Open flasks stand on this part while it circles on a 10 mm radius at up to 200 rpm. Datum: orbit centre, on the tops of its four standoffs; y runs to the rear, in mm.

- Standoffs: 10 mm hexagons, tapped M4, at (±55,±55). Screw head and seal, 3.2 high and 7.6 wide, must lie below a flat 243 mm square mat.
- The housing's ridge, near y −127, reaches z −0.6. Clear it by 3.
- Two 6 mm rails, 246.6 long, lie along x at y ±119. Star knobs with M4 studs and 12 mm hubs clamp their ends at any height from z 20.5 to 43.5.
- Bars 10 mm thick cross at rail height and overhang front and rear.
- Load: 2 kg of glassware, pulling 8.8 N sideways.
- Spills and 70% ethanol; nothing may leak through at the screws.
- 3,000 a year, without progressive press tools.

Rails clamped at any height need a slotted wall at each end, so the tray is folded from one sheet. It is 1.5 mm stainless 304, which suits the spills and ethanol, cut on a turret punch and bent on a press brake.

The walls stand 247 mm apart inside, leaving 0.2 mm at each rail end for the knobs to draw up. Slots 4.2 mm wide pass the M4 studs but not the 6 mm rails, so the wall is pinched between hub and rail. At 49 mm high, the walls reach 3 mm above the hubs at the top setting.

Front and rear lips keep the mat in place. They are 12 mm high, because taller ones would stop the bars short of their lowest setting.

Four embossed dishes, 3.5 mm deep, sink the screws and seals below the mat. They also lift the floor to 3.5 + 0.6 = 4.1 mm above the ridge. Reliefs of 4 mm at the corners keep the bends apart.

The model, in CadQuery:

```python
"""Tray. z = 0 is the underside of its floor, 3.5 mm above the tops of the standoffs."""

import cadquery as cq

STANDOFF_PITCH = 110
TRAY = 250
TRAY_T = 1.5
TRAY_BEND = 1.5
TRAY_SIDE = 49
TRAY_LIP = 12
TRAY_R = 5
TRAY_RELIEF, LIP_GAP = 4, 0.5
TRAY_EDGE_R = 0.3  # the cut edges are brushed round when the tray is polished
DISH_D = 14
DISH_H = 3.5
RAIL_Y = 119
RAIL_H = 40
SLOT_W, SLOT_LOW, SLOT_TOP = 4.2, 12, RAIL_H - 0.1  # the studs stand at the slots' upper ends
TRAY_INSIDE = TRAY - 2 * TRAY_T
M4_CLEAR = 4.5
STANDOFFS = [(sx * STANDOFF_PITCH / 2, sy * STANDOFF_PITCH / 2) for sy in (-1, 1) for sx in (-1, 1)]


def channel(plane, height, length):
    """The folded section of the tray across one of its two directions."""
    half, bend = TRAY / 2, TRAY_BEND + TRAY_T
    return (
        cq.Workplane(plane)
        .workplane(offset=-length / 2)
        .moveTo(-half, height)
        .lineTo(-half, bend)
        .tangentArcPoint((bend, -bend))
        .lineTo(half - bend, 0)
        .tangentArcPoint((bend, bend))
        .lineTo(half, height)
        .lineTo(half - TRAY_T, height)
        .lineTo(half - TRAY_T, bend)
        .tangentArcPoint((-TRAY_BEND, -TRAY_BEND))
        .lineTo(-half + bend, TRAY_T)
        .tangentArcPoint((-TRAY_BEND, TRAY_BEND))
        .lineTo(-half + TRAY_T, height)
        .close()
        .extrude(length)
    )


tray = channel("XZ", TRAY_SIDE, TRAY).edges("|X and >Z").fillet(TRAY_R)

# corner reliefs
reliefs = (
    cq.Workplane("XY")
    .rarray(1, TRAY, 1, 2)
    .box(TRAY, 2 * TRAY_RELIEF, TRAY_RELIEF, centered=(True, True, False))
)
tray = tray.cut(reliefs).union(channel("YZ", TRAY_LIP, TRAY - 2 * TRAY_RELIEF))

# above the reliefs the lips reach the walls
lips = (
    cq.Workplane("XY", origin=(0, 0, TRAY_RELIEF))
    .rarray(1, TRAY - TRAY_T, 1, 2)
    .box(TRAY_INSIDE - 2 * LIP_GAP, TRAY_T, TRAY_LIP - TRAY_RELIEF, centered=(True, True, False))
)
tray = tray.union(lips)

slots = (
    cq.Workplane("YZ")
    .center(0, (SLOT_LOW + SLOT_TOP) / 2)
    .rarray(2 * RAIL_Y, 1, 2, 1)
    .slot2D(SLOT_TOP - SLOT_LOW + SLOT_W, SLOT_W, 90)
    .extrude(TRAY, both=True)
)
tray = tray.cut(slots)

tray = (
    tray.faces("|X or |Y")
    .filter(lambda face: face.Area() > 1000)  # both faces of the walls and lips
    .edges()
    .filter(lambda e: e.Center().z > TRAY_RELIEF - 0.1)
    .fillet(TRAY_EDGE_R)
)

cone = cq.Solid.makeCone(DISH_D / 2, DISH_D / 2 + DISH_H, DISH_H, cq.Vector(0, 0, -DISH_H))
dishes = cq.Workplane("XY").pushPoints(STANDOFFS).eachpoint(lambda loc: cone.moved(loc))
holes = cq.Workplane("XY").pushPoints(STANDOFFS).circle(M4_CLEAR / 2).extrude(-2 * DISH_H)

result = tray.union(dishes).cut(dishes.translate((0, 0, TRAY_T))).cut(holes)
```
